Neighbouring coils in a servo motor's twelve stator slots can belong to different phases, so a barrier must stand between them along the slot's middle plane, from behind the tooth tips at radius 38 mm to the slot's floor at radius 59 mm. The iron is 152.4 mm long and the coil heads reach 12.3 mm past it at both ends; a circuit board lies 14 mm past the rear end, and an earthed bearing boss comes within 12.3 mm of the front end at radius 38.2 mm and 13.7 mm at radius 40.7 mm. It lives at up to class H temperatures, and the motors need 36,000 a year.

The barrier has to outreach the coil heads at 12.3 mm yet stay under the board at 14 mm. I let it stand 13.6 mm past the iron at each end, which makes it 179.6 mm long. In width it runs from radius 38.2 to 58.5 mm, just inside the slot.

A square corner would touch the bearing boss, because at radius 38.2 mm only 12.3 mm is free. The inner corners are therefore cut back by 6 × 3.6 mm, which leaves about 2 mm of axial clearance. Both ends are cut alike, so the strip can go in either end first.

PPSU film 0.25 mm thick takes little room from the copper. A flat strip with rounded corners comes straight off a steel-rule die.

CAD program (build123d, mm):

```python
"""Phase separator."""

from build123d import *

STACK = 152.4
FILM = 0.25
SEPARATOR_R, SEPARATOR_OVER, SEPARATOR_CUT = (38.2, 58.5), 13.6, (6, 3.6)  # passes the coil heads; its inner corners are cut


def outline(corners, plane=Plane.XY):
    """A sketch through corners (u, v) or (u, v, radius)."""
    with BuildSketch(plane) as sketch:
        with BuildLine():
            Polyline([c[:2] for c in corners], close=True)
        make_face()
        for u, v, radius in (c for c in corners if len(c) == 3):
            fillet(sketch.vertices().sort_by_distance((u, v, 0))[0], radius)
    return sketch.sketch


def separator_corners():
    (inner, outer), end = SEPARATOR_R, STACK / 2 + SEPARATOR_OVER
    half = [(outer, end, 1), (inner + SEPARATOR_CUT[0], end, 2), (inner, end - SEPARATOR_CUT[1], 1)]
    return half + [(x, -y, r) for x, y, r in reversed(half)]


with BuildPart() as strip:
    extrude(outline(separator_corners()), FILM / 2, both=True)

result = strip.part
```
